The underside of a small manure crawler is open between its side walls. This part closes it and carries the battery. Datum: the machine's centreline and the line through the two rear bolts.
- Walls are 554 apart. Cover at least from 480 ahead to 80 behind.
- M8 bolts from above, at ±254 on the datum line and ±236 at 434 ahead, go into welded brackets that may be a millimetre out.
- The front brackets' inner ends are 440 apart. The part slides in from the rear, over the brackets and under four tabs. These reach 15 in from the walls, at 46 and 374 ahead, with their undersides 3 above the brackets' tops.
- A 3.2 kg battery is strapped down by two M6 bolts, 222 to the right, at 7 behind and 191 ahead.
- Nothing may hang more than 25 below the underside.
- It scrapes over lumps of manure and is hosed off.
- It must come out for cleaning.

This is a light cover with a small load, so 2 mm S235 sheet is enough if its front and rear edges are stiffened and its sides are held between brackets and tabs. It is laser-cut, folded and powder-coated, and weighs about 5.4 kg.

The sheet is 548 wide, leaving 3 to each wall. The rear edge folds up 20. The front edge folds down, reaching 14 below the underside, so most lumps meet a folded face and not a raw edge. That front fold is only 430 wide, because it has to pass between brackets 440 apart as the plate slides in, with 5 to spare on each side. Its bend starts at the plate's front edge, so the wider sheet beside it stays flat and needs no relief slits. The long sides aren't folded, because they slide in under the tabs with 1 to spare. The tabs then hold them down near the bolts only; the 328 from tab to tab stays a plain edge, which a hard lump can bow up.

The four bracket holes are 11 mm for M8 bolts. That gives 1.5 all round for welding scatter, covered by wide washers. The strap bolts get 6.6 mm holes.

CAD program (CadQuery, mm):

```python
"""Floor plate. x = 0 is the machine's centreline, with its left at +x, and ahead is -y.
The line through the two rear bolts is y = 284; z = 0 is the ground."""

import cadquery as cq

LID_T = 2
SHEET = 3
FLOOR_T = LID_T
M6_HOLE = 6.6
M10_HOLE = 11
FLOOR_Z, FLOOR_FRONT, FLOOR_REAR, FLOOR_HALF, FLOOR_LIP = 121, -215, 380, 274, 20
FLOOR_APRON = (430, 16)  # a fold down the front edge; it passes between the front brackets as the plate slides in
REAR_BOLT = (254, 284)
FRONT_BOLT = (236, -150)  # clear of the side wall's inward top flange, so a socket reaches it from above
BATTERY = (120, 155, 92)
BATTERY_AT = (-200, 192)
STRAP_X = -222
STRAP_HALF = BATTERY[1] / 2 + 0.5 + SHEET
STRAP_BOLT = STRAP_HALF + 18


def folded(points, half_width, outer, inner):
    """A folded sheet from its section in YZ, with an inner radius of one thickness."""
    return (
        cq.Workplane("YZ")
        .polyline(points)
        .close()
        .extrude(half_width, both=True)
        .edges(cq.selectors.NearestToPointSelector((0, *outer)))
        .fillet(2 * FLOOR_T)
        .edges(cq.selectors.NearestToPointSelector((0, *inner)))
        .fillet(FLOOR_T)
    )


under, fold = FLOOR_Z - FLOOR_T, FLOOR_FRONT - FLOOR_T

plate = folded(
    [
        (FLOOR_FRONT, under),
        (FLOOR_REAR, under),
        (FLOOR_REAR, under + FLOOR_LIP),
        (FLOOR_REAR - FLOOR_T, under + FLOOR_LIP),
        (FLOOR_REAR - FLOOR_T, FLOOR_Z),
        (FLOOR_FRONT, FLOOR_Z),
    ],
    FLOOR_HALF,
    outer=(FLOOR_REAR, under),
    inner=(FLOOR_REAR - FLOOR_T, FLOOR_Z),
)
apron = folded(
    [
        (fold, FLOOR_Z - FLOOR_APRON[1]),
        (fold, under),
        (0, under),
        (0, FLOOR_Z),
        (fold - FLOOR_T, FLOOR_Z),
        (fold - FLOOR_T, FLOOR_Z - FLOOR_APRON[1]),
    ],
    FLOOR_APRON[0] / 2,
    outer=(fold - FLOOR_T, FLOOR_Z),
    inner=(fold, under),
)

result = (
    plate.union(apron)
    .copyWorkplane(cq.Workplane("XY", origin=(0, 0, FLOOR_Z)))
    .pushPoints([(s * x, y) for s in (-1, 1) for x, y in (REAR_BOLT, FRONT_BOLT)])
    .hole(M10_HOLE)
    .copyWorkplane(cq.Workplane("XY", origin=(0, 0, FLOOR_Z)))
    .pushPoints([(STRAP_X, BATTERY_AT[1] + s * STRAP_BOLT) for s in (-1, 1)])
    .hole(M6_HOLE)
)
```
